Design the holder for the emergency stop button at the rear of a radio-driven tracked base.

The neighbour is a horizontal steel plate, 12 thick, that carries a gearbox. Datum: the top of its inner edge, level with the gearbox's output axis; x points away from the plate, y forward, z up. The edge runs from y = −72 to y = 100.

- Button: 22 mm type, hole 22.3, axis at x = 28, z = 103, facing rearward from a surface at y = −25. Its head is 40 across and stands 27 proud; its body reaches 36 behind that surface.
- A turning shaft end lies at y = 0, z = 72 and reaches x = 21. It is 36 across as far as x = 5, and at most 16 beyond. Keep clear of it.
- The gearbox's rear face is at y = −72 and should go on guarding the button.
- A frightened operator hits the button with 250 N.
- Outdoors, with rain and mud. One a machine, 150 a year.

The button needs an upright face, and the plate offers a horizontal edge. One folded angle joins the two: S235, laser-cut, bent once and welded to the plate, then coated with the frame.

The blow sets the thickness. It acts 103 above the foot: 250 N × 103 mm = 25.8 N m. The wall is 44 wide, so 5 mm gives 44 × 5² / 6 = 183 mm³ and 140 MPa. With 3 mm it would be 390 MPa, and the bracket would fold.

The wall is 44 wide and ends in a half circle round the hole, just wider than the button's head. The foot runs forward under the shaft end and reaches sideways to the plate, where a straight edge of 50 gives the weld its length. Its top lies flush with the plate's.

The button's head ends at y = −52, so it stays 20 inside the gearbox's rear face.

The model, in FreeCAD:

```python
"""Stop bracket.

The origin lies below the button's axis, on the wall's rear face and the foot's underside:
x = 28, y = -25, z = -5 from the brief's datum.
"""

import math
import FreeCAD as App
import Part
from FreeCAD import Vector

SPROCKET_Z = 225
TRAY_T = 5
GEAR_X = 168
GEAR_HALF = 72
BASE_W = 112
STOP_AT, STOP_HOLE = (-84, -25, 256), 22.3  # on the robot: from its middle, the gearbox's output axis and the floor
STOP_BRACKET = dict(width=44, foot=70, bend=5)
Y = Vector(0, 1, 0)
Z = Vector(0, 0, 1)


def polygon(points):
    corners = [Vector(x, y, 0) for x, y in points]
    return Part.Face(Part.makePolygon(corners + corners[:1]))


def folded_angle(wall, foot, width, t, bend):
    """A wall whose outside is y = 0, and a foot toward +y whose underside is z = 0."""
    x, c = -width / 2, t + bend
    outer_mid = c - c * math.sqrt(0.5)
    inner_mid = c - bend * math.sqrt(0.5)
    corner = Part.Face(Part.Wire([
        Part.Arc(Vector(x, 0, c), Vector(x, outer_mid, outer_mid), Vector(x, c, 0)).toShape(),
        Part.LineSegment(Vector(x, c, 0), Vector(x, c, t)).toShape(),
        Part.Arc(Vector(x, c, t), Vector(x, inner_mid, inner_mid), Vector(x, t, c)).toShape(),
        Part.LineSegment(Vector(x, t, c), Vector(x, 0, c)).toShape(),
    ]))
    solids = [wall.extrude(Y * t), foot.extrude(Z * t), corner.extrude(Vector(width, 0, 0))]
    return solids[0].multiFuse(solids[1:]).removeSplitter()


def stop_bracket_wall():
    """The upright above its bend, about the underside of the foot."""
    r, low, high = STOP_BRACKET["width"] / 2, TRAY_T + STOP_BRACKET["bend"], STOP_AT[2] - SPROCKET_Z + GEAR_HALF + TRAY_T
    outline = Part.Wire([
        Part.LineSegment(Vector(-r, 0, low), Vector(r, 0, low)).toShape(),
        Part.LineSegment(Vector(r, 0, low), Vector(r, 0, high)).toShape(),
        Part.Arc(Vector(r, 0, high), Vector(0, 0, high + r), Vector(-r, 0, high)).toShape(),
        Part.LineSegment(Vector(-r, 0, high), Vector(-r, 0, low)).toShape(),
    ])
    hole = Part.Wire(Part.Circle(Vector(0, 0, high), Y, STOP_HOLE / 2).toShape())
    return Part.Face([outline, hole], "Part::FaceMakerBullseye")


def stop_bracket_foot():
    """Reaches across to the edge of the gearbox's plate."""
    r, start, end = STOP_BRACKET["width"] / 2, TRAY_T + STOP_BRACKET["bend"], STOP_BRACKET["foot"]
    seam = BASE_W / 2 - GEAR_X - STOP_AT[0]
    return polygon([(r, start), (r, end - 20), (r - 20, end), (seam, end), (seam, start + 10), (-r, start + 4), (-r, start)])


result = folded_angle(stop_bracket_wall(), stop_bracket_foot(), STOP_BRACKET["width"], TRAY_T, STOP_BRACKET["bend"])
Part.show(result)
```
